Needed: five covers a year for the belt drive on the side of a robot's wrist, to keep fingers, leaves and spray out.

Datum: the wrist plate's outer face; x runs forward from the wrist's rear joint, y up.

- The plate runs from x = −1 to 179, is 64 mm high and ends in a 32 mm radius about (179, 0). It has M4 threads, 8 deep, at (15, ±22) and (138, 0).
- Pulleys: 52 mm across at (179, 0) and 28 at (31, 0), both ending 24 from the plate. The small one slides ±2 along x.
- Its 3 mm carrier sweeps x = 22 to 78 over y = ±28, and x = 12 to 22 over y = ±15.
- A turning 12 mm shaft at (179, 0) carries a swinging bracket, whose inner face is 34 from the plate.
- Brass rub strips, 6 wide and 1.5 thick, lie on the outside at y = ±11, from x = 16 to 31 and 46 to 164. They must stand proud.

The pulleys end 24 mm from the plate and the bracket sweeps past at 34, so I make the cover 32 deep. It is a tub with the plate's own outline, printed in PA12 powder, which forms walls and screw posts in one piece without a mould.

The side walls are 2.5 mm thick and the face is 3. That leaves 5 mm over the pulleys, 3.5 round the large one and 1.5 beside the carrier. Three 11 mm posts carry the screws down to the plate. The rear two stand in the carrier's notches, 1.5 clear at full slide, and the third stands between the belt's runs. Counterbores 4 deep sink the heads, and M4 × 35 screws then reach 7 into the plate.

The shaft passes a 13.2 mm hole. Pockets 1 mm deep locate the strips and leave them 0.5 proud, still 1.5 from the bracket. The face's outer edge has a 5 mm chamfer over most of its length, and a shallow groove runs round the outside at x = 44.

The model, in FreeCAD:

```python
"""Belt cover. z points away from the wrist's plate."""

import FreeCAD as App
import Part
from FreeCAD import Vector

CLEAR = {3: 3.4, 4: 4.5, 5: 5.5, 6: 6.6, 8: 9}
PIN_D = 12
WRIST_LONG = 179
WRIST_R = 32
GUARD_DEEP, GUARD_WALL, GUARD_SCREWS, GUARD_SEAM = 32, 2.5, [(15, -22), (15, 22), (138, 0)], 45
STRIPS, STRIP, STRIPS_Z = {"Short rub strip": (16, 31), "Rub strip": (GUARD_SEAM + 1, 164)}, (6, 1.5), (-11, 11)


def shape(inset):
    """A block with a round end, chamfered at the top except along its straight end."""
    x, r, height = inset - 1, WRIST_R - inset, GUARD_DEEP - inset * 1.2
    a, b = Vector(x, -r, 0), Vector(WRIST_LONG, -r, 0)
    c, d = Vector(WRIST_LONG, r, 0), Vector(x, r, 0)
    wire = Part.Wire([
        Part.makeLine(a, b),
        Part.Arc(b, Vector(WRIST_LONG + r, 0, 0), c).toShape(),
        Part.makeLine(c, d),
        Part.makeLine(d, a),
    ])
    block = Part.Face(wire).extrude(Vector(0, 0, height))
    edges = [e for e in block.Edges if e.CenterOfMass.z > height - 0.01 and e.CenterOfMass.x > WRIST_R]
    return block.makeChamfer(5 - inset * 0.6, edges)


guard = shape(0).cut(shape(GUARD_WALL))
guard = guard.multiFuse([Part.makeCylinder(11 / 2, GUARD_DEEP - 1, Vector(x, y, 0)) for x, y in GUARD_SCREWS]).removeSplitter()

cuts = []
for x, y in GUARD_SCREWS:
    cuts.append(Part.makeCylinder(CLEAR[4] / 2, GUARD_DEEP + 2, Vector(x, y, -1)))
    cuts.append(Part.makeCylinder(4, 5, Vector(x, y, GUARD_DEEP - 4)))
cuts.append(Part.makeCylinder(PIN_D / 2 + 0.6, GUARD_DEEP + 2, Vector(WRIST_LONG, 0, -1)))
for start, end in STRIPS.values():
    for z in STRIPS_Z:
        corner = Vector(start - 0.2, z - STRIP[0] / 2 - 0.2, GUARD_DEEP - 1)
        cuts.append(Part.makeBox(end - start + 0.4, STRIP[0] + 0.4, 2, corner))
for tool in cuts:
    guard = guard.cut(tool)

# seam
half = [(WRIST_R, GUARD_DEEP), (WRIST_R, 0), (WRIST_R - 0.5, 0), (WRIST_R - 0.5, GUARD_DEEP - 5.2), (WRIST_R - 5.2, GUARD_DEEP - 0.5)]
points = [Vector(GUARD_SEAM - 1.5, y, z) for y, z in half + [(-y, z) for y, z in half[::-1]]]
seam = Part.Face(Part.makePolygon(points + points[:1])).extrude(Vector(0.8, 0, 0))
guard = guard.cut(seam).removeSplitter()

result = guard
Part.show(result)
```
